The drone stands on four leaning legs, and each needs a foot that rental crews can replace with hand tools.

The datum is the point where the leg's axis meets level ground. The leg is a carbon tube, 35 mm outside and 31 mm inside, leaning 16.5 degrees from upright. Its cut end stops 27 mm up the axis from the datum. A rubber sole, 78 mm square and 3 mm thick, is glued underneath and touches the ground.

In the worst landing one foot takes 1 kN straight up. It also meets stones, mud and frost down to -20 °C, and water mustn't stand in it. Nothing may be drilled through the leg here. We use 320 a year and expect to sell spares, so the price of each one matters.

320 a year plus spares pays for a small mould, and glass-filled nylon, PA6-GF30, takes knocks and mud. Moulding asks for even walls, so the foot is cored from below to about 3.5 mm and stiffened by two crossing ribs. On the clamp's side it is thinner: 1.9 mm beside the tube's end and 1.4 mm at the least in the pad's rim.

The pad is 80 mm square, just over the sole. From it a cone rises into a socket 43 mm outside that leans with the leg. The tube goes in 43 mm and stands on a 3.5 mm floor. The drain slot leaves 108 mm of the floor's rim, which 1 kN shears with about 2.6 MPa.

The leg can't be drilled, so the socket is slit for its top 26 mm and pinched by one M5 screw. A 3 mm spacer in the slit keeps crews from crushing the tube.

The seat is moulded with draft and bored straight afterwards. A 3 mm cross hole just below the slit lets water out, but with that alone water would stand 16 mm deep below it, in the fit and inside the tube. So the floor has a slot at its lowest edge, 5 mm wide and 8 mm long, which passes under the tube's wall and the socket's; a round hole there would leave a sliver of the socket. The water drops onto the sole and leaves by a notch in the pad's rim on the same side, 5 mm wide and 3 mm high, just above the sole. What clings in the fit needs a frost test.

CAD program (build123d, mm):

```python
"""Foot."""

import math
from build123d import *

LEG_TILT = 16.5
LEG_D = 35
PAD, PAD_T, SOLE_T, FOOT_D, FOOT_L, FOOT_FLOOR, FOOT_PINCH, FOOT_DRAIN = 80, 8, 3, 43, 70, 27, (-28, 61), 40
FOOT_WALL = 3.5
FOOT_SLIT = 4
FOOT_EAR = 12
FLOOR_SLOT, RIM_NOTCH = (8, 5), (5, 3)  # drains: the slot's length and width, the notch's width and height
SIN, COS = math.sin(math.radians(LEG_TILT)), math.cos(math.radians(LEG_TILT))
CLEAR = {3: 3.4, 4: 4.5, 5: 5.5, 6: 6.6}
DRAIN = 3
CUT, UP = Mode.SUBTRACT, (Align.CENTER, Align.CENTER, Align.MIN)
SIDES = (1, -1)
Y = Vector(0, 1, 0)


def outline(corners):
    """A polygon through (x, y) or (x, y, corner radius)."""
    points = [c[:2] for c in corners]
    if sum(a[0] * b[1] - a[1] * b[0] for a, b in zip(points, points[1:] + points[:1])) < 0:
        points.reverse()
    with BuildSketch() as sketch:
        Polygon(*points, align=None)
        for x, y, radius in (c for c in corners if len(c) > 2):
            fillet(sketch.vertices().sort_by_distance((x, y, 0))[0], radius)
    return sketch.sketch


def hull(*circles):
    """The outline round circles (x, y, radius), given anticlockwise; radius 0 is a corner."""
    touches = []
    for (x0, y0, r0), (x1, y1, r1) in zip(circles, circles[1:] + circles[:1]):
        out = math.atan2(y1 - y0, x1 - x0) - math.acos((r0 - r1) / math.hypot(x1 - x0, y1 - y0))
        touches += [(x + r * math.cos(out), y + r * math.sin(out)) for x, y, r in ((x0, y0, r0), (x1, y1, r1))]
    with BuildSketch() as sketch:
        with BuildLine():
            for k, (_, _, radius) in enumerate(circles):
                start, end = Vector(touches[2 * k]), Vector(touches[2 * k + 1])
                Line(start, end)
                if radius:
                    TangentArc(start, touches[2 * k - 1], tangent=start - end)
        make_face()
    return sketch.sketch


def oblong(w, h, radius=0, at=(0, 0)):
    return Pos(*at) * outline([(sx * w / 2, sy * h / 2, radius)[:3 if radius else 2] for sx, sy in ((1, 1), (-1, 1), (-1, -1), (1, -1))])


def disc(d):
    with BuildSketch() as sketch:
        Circle(d / 2)
    return sketch.sketch


def both_sides(half):
    return half + [(-c[0], *c[1:]) for c in reversed(half)]


def prism(sketch, start, end, plane=Plane.XY, mode=Mode.ADD):
    extrude(plane.offset(start) * sketch, amount=end - start, dir=plane.z_dir, mode=mode)


def drafted(sketch, start, end, degrees, plane=Plane.XY, mode=Mode.ADD):
    """A prism that widens by a draft angle on its way from start to end."""
    for face in (plane.offset(start) * sketch).faces():
        extrude(face, amount=abs(end - start), dir=plane.z_dir * math.copysign(1, end - start), taper=-degrees, mode=mode)


def rod(points, way, d, length, mode=Mode.ADD):
    with Locations(*[Plane(p, z_dir=way) for p in points]):
        Cylinder(d / 2, length, align=UP, mode=mode)


def bore(points, way, d, depth, lead_in=0):
    rod(points, way, d, depth, CUT)
    if lead_in:
        with Locations(*[Plane(p, z_dir=way) for p in points]):
            Cone(d / 2 + lead_in, d / 2, lead_in, align=UP, mode=CUT)


FOOT_AXIS = Plane((0, 0, 0), x_dir=(COS, 0, SIN), z_dir=(-SIN, 0, COS))


def foot_flare(inset, low, high):
    """The cone between pad and socket; it leans with the leg."""
    with BuildPart() as flare:
        for z in (low, high):
            with BuildSketch(Plane.XY.offset(z)):
                with Locations((-z * SIN / COS, 0)):
                    Circle(34 - 1.3 * inset - 0.75 * (z - SOLE_T - PAD_T))
        loft()
    return flare.part


def foot_socket(draft):
    """The leg's seat and the slit of its clamp; the seat is moulded with draft and bored straight."""
    with BuildPart() as socket:
        drafted(disc(LEG_D - draft / 2), FOOT_L, FOOT_FLOOR, -draft, FOOT_AXIS)
        drafted(oblong(30, FOOT_SLIT - 0.6, at=(-27, 0)), FOOT_L - 26, FOOT_L, 0.6, FOOT_AXIS)
    return socket.part


def foot_hollow():
    """The underside is cored out along the leg, between ribs."""
    roof = SOLE_T + PAD_T - 4
    with BuildPart() as hollow:
        loft([Pos(0, 0, SOLE_T) * oblong(PAD - 6, PAD - 6, 5), Pos((SOLE_T - roof) * SIN / COS, 0, roof) * oblong(PAD - 6.4, PAD - 6.4, 5)])
        add(foot_flare(FOOT_WALL, roof - 0.1, 25))
        drafted(disc(LEG_D + 1), FOOT_FLOOR - FOOT_WALL, 9, 3, FOOT_AXIS)
        drafted(disc(LEG_D + 2), FOOT_FLOOR - FOOT_WALL, FOOT_L, 15, FOOT_AXIS, CUT)
        for turn in (40, 140):
            drafted(Rot(0, 0, turn) * oblong(2 * PAD, 1.8), -12, FOOT_FLOOR + 10, 0.6, FOOT_AXIS, CUT)
    return hollow.part


draft = 0

top, (x, z) = SOLE_T + PAD_T, FOOT_PINCH
with BuildPart() as foot:
    prism(outline(both_sides([(PAD / 2 - 0.8, -PAD / 2, 8), (PAD / 2, 0), (PAD / 2 - 0.8, PAD / 2, 8)])), SOLE_T, top)
    prism(outline([(-PAD, top - 2), (0, top), (PAD, top - 2), (PAD, top + 1), (-PAD, top + 1)]), -PAD, PAD, Plane.YZ, CUT)
    add(foot_flare(0, top - 2, 29))
    rod([FOOT_AXIS.z_dir * 20], FOOT_AXIS.z_dir, FOOT_D, FOOT_L - 20)
    for s in SIDES:
        ear = hull((x, z, 7.5), (-LEG_D / 2, z - 17, 0), (-LEG_D / 2, z + 7.5, 0))
        drafted(ear, 0, s * FOOT_EAR / 2, -2, Plane(FOOT_AXIS.origin, x_dir=FOOT_AXIS.x_dir, z_dir=-Y))
    add(foot_hollow(), mode=CUT)
    add(foot_socket(draft), mode=CUT)
    bore([FOOT_AXIS.from_local_coords((x, -20, z))], Y, CLEAR[5], 40)
    bore([FOOT_AXIS.from_local_coords((0, -FOOT_D, FOOT_DRAIN))], Y, DRAIN, 2 * FOOT_D)
    # Water leaves the floor at its lowest edge, under the tube's wall, and then the pad just above the sole
    prism(oblong(*FLOOR_SLOT, 1, (1 - LEG_D / 2, 0)), FOOT_FLOOR - FOOT_WALL - 1, FOOT_FLOOR, FOOT_AXIS, CUT)
    prism(oblong(8, RIM_NOTCH[0], at=(-PAD / 2, 0)), 0, SOLE_T + RIM_NOTCH[1], mode=CUT)

result = foot.part
```
